A removable cover, 1.9 mm sheet and about 1.1 kg, closes the wheel opening in the vehicle's skirt and must lie flush with it. It has two M4 x 8 screws along each upright edge. Design what those screws go into, at one edge. Measure from the edge of the skirt's opening and from the skirt's lower edge. The screws are 8 mm inside the opening, at heights of 32 and 153 mm. The skirt is also 1.9 mm thick. Behind it, a steel block begins 16 mm beyond the opening's edge and reaches 22 mm high, and a flange crosses at 181 mm. Fitters take the cover off often and have no access from behind. Four edges per vehicle make 1,200 a year.

Cover and skirt have the same thickness, so a flat strip against the skirt's inner face brings the cover flush by itself, with no joggle to bend. The strip is laser-cut from the same 1.9 mm sheet as the skirt and welded to it.

It is 34 mm wide: 14 mm laps behind the skirt for the weld, and 20 mm stands in the opening behind the cover. The lap stops 2 mm short of the steel block. One strip 141 mm high serves both screws and keeps them at their spacing. It runs from 22 to 163 mm above the skirt's lower edge, under the flange.

Two 5.4 mm holes take M4 clinch nuts, pressed in before welding, since nobody can hold a loose nut behind there. The corners are rounded by 3 mm. With only cutting and no bending, the part stays cheap.

The model, in CadQuery:

```python
"""Cover tab. y = 0 is the floor, 30 mm below the skirt's lower edge. x = 0 is the line of the screws; the opening's edge is at x = 8, and the lap lies beyond it."""

import cadquery as cq

SKIRT_T = 1.9
CLINCH_HOLE = {3: 4.2, 4: 5.4, 5: 6.4}
COVER_SCREW_ZS = (62, 183)

y0, y1 = COVER_SCREW_ZS[0] - 10, COVER_SCREW_ZS[1] + 10

result = (
    cq.Workplane("XY")
    .center((-12 + 22) / 2, (y0 + y1) / 2)
    .rect(22 + 12, y1 - y0)
    .extrude(SKIRT_T)
    .edges("|Z")
    .fillet(3)
    .cut(
        cq.Workplane("XY")
        .pushPoints([(0, z) for z in COVER_SCREW_ZS])
        .circle(CLINCH_HOLE[4] / 2)
        .extrude(SKIRT_T)
    )
)
```
